Behind a long slot in a robot's front cover sits a laser scanner. This piece carries the scanner and is also what people see through the slot, so it should look dark and hide the inside.

Measure from the robot's axis, y forward, with z = 0 at the piece's underside, in mm.

- Scanner: 76 diameter, 39 high, 190 g, centred at (0, 200), four M3 threads in its base on a 42 square. Its lead must get down to the electronics.
- Slot: z 13 to 43, over 145° of the front; its rounded ends reach back to about y 55.
- Front cover: inside radius 258 at z 2, narrowing to 232 at z 49.
- Supports at z = 0: four M4 threads at (±70, 64) and (±70, 104), and two posts at (±116, 140), which have a 20 shoulder and carry on up as 16 necks.
- 300 a year.

This is a floor for the scanner and a backdrop for the slot, so one bent sheet does both. It is 2 mm aluminium, laser-cut with a single fold, and powder-coated matt black so that the slot looks dark.

The front edge is an arc of 255 mm radius, 3 mm inside the cover. The back folds up at y 45, behind the slot's ends, and rises to z 49, 6 mm above the slot. At the top it is 444 mm wide: its upper corners then lie 227 mm from the axis, where the cover allows 232. Lower down the cover is wider, and a sheet of 444 mm throughout wouldn't hide the inside at the slot's ends: about 30 mm would stay open beside the floor there, and up to 26 mm beside the back. So the floor follows the 255 mm arc right back to the fold, where it is 502 mm wide, and the back's ends slope in from there to 444 mm at the top, 3 to 5 mm inside the cover.

Holes of 16.6 mm drop over the posts' necks, and the sheet rests on the shoulders. That supports it near the scanner, ahead of the four M4 screws. The scanner is screwed on from below through four 3.4 mm holes. Its lead goes down through a 20 mm opening at (−118, 90), large enough for a grommet.

CAD program (FreeCAD, mm):

```python
"""Lidar tray. The black floor and back of the lidar slot."""

import math
import FreeCAD as App
import Part
from FreeCAD import Vector

POST_AT = ((116, 140), (140, -100))
POST_NECK_D = 16
SHEET_T, BEND_R = 2, 2
TRAY_R, TRAY_W, TRAY_Y, TRAY_Z, TRAY_TOP = 255, 444, 45, 243, 292
TRAY_WAYS, TRAY_WAY_D = ((-118, 90),), 20
LIDAR_Y = 200
LIDAR_PITCH = 42
CLEAR = {3: 3.4, 4: 4.5, 5: 5.5, 6: 6.6, 8: 9}


def corners_of(size, centre=(0, 0)):
    return [(centre[0] + i * size[0] / 2, centre[1] + j * size[1] / 2) for i in (1, -1) for j in (1, -1)]


def both_sides(*points):
    return [(side * x, *rest) for side in (1, -1) for x, *rest in points]


POSTS = both_sides(*POST_AT)
TRAY_HOLES = both_sides((70, 64), (70, 104))
LIDAR_HOLES = corners_of((LIDAR_PITCH, LIDAR_PITCH), (0, LIDAR_Y))


def strip(x, y, top, end, thickness, bend_r):
    """The section of an even wall that comes down at y from top, bends and runs out to end."""
    outer_r = bend_r + thickness
    yc, zc = y + outer_r, outer_r  # centre of the bend

    def bend(r):
        d = r * math.sqrt(0.5)
        return Part.Arc(Vector(x, yc - r, zc), Vector(x, yc - d, zc - d), Vector(x, yc, zc - r)).toShape()

    def line(a, b):
        return Part.LineSegment(Vector(x, *a), Vector(x, *b)).toShape()

    return Part.Face(Part.Wire([
        line((y, top), (y, zc)),
        bend(outer_r),
        line((yc, 0), (end, 0)),
        line((end, 0), (end, thickness)),
        line((end, thickness), (yc, thickness)),
        bend(bend_r),
        line((y + thickness, zc), (y + thickness, top)),
        line((y + thickness, top), (y, top)),
    ]))


def holes(points, d):
    """Holes right through the floor, along z."""
    return [Part.makeCylinder(d / 2, SHEET_T + 2, Vector(x, y, -1)) for x, y in points]


fold_half = math.sqrt(TRAY_R ** 2 - TRAY_Y ** 2)  # half the floor's width at the fold
side = [(fold_half, 0), (fold_half, SHEET_T), (TRAY_W / 2, TRAY_TOP - TRAY_Z)]  # the back narrows with the cover, to TRAY_W at its top

tray = strip(-TRAY_R, TRAY_Y, TRAY_TOP - TRAY_Z, TRAY_R + 5, SHEET_T, BEND_R).extrude(Vector(2 * TRAY_R, 0, 0))
tray = tray.common(Part.makeCylinder(TRAY_R, 2 * TRAY_TOP, Vector(0, 0, -TRAY_TOP)))

outline = [Vector(x, 0, z) for x, z in side + [(-x, z) for x, z in side[::-1]]]
front = Part.Face(Part.makePolygon(outline + outline[:1]))
tray = tray.common(front.extrude(Vector(0, TRAY_R + 5, 0)))

tray = tray.cut(
    holes([p for p in POSTS if p[1] > TRAY_Y], POST_NECK_D + 0.6)
    + holes(TRAY_HOLES, CLEAR[4])
    + holes(LIDAR_HOLES, CLEAR[3])
    + holes(TRAY_WAYS, TRAY_WAY_D)
)

result = tray.removeSplitter()
Part.show(result)
```
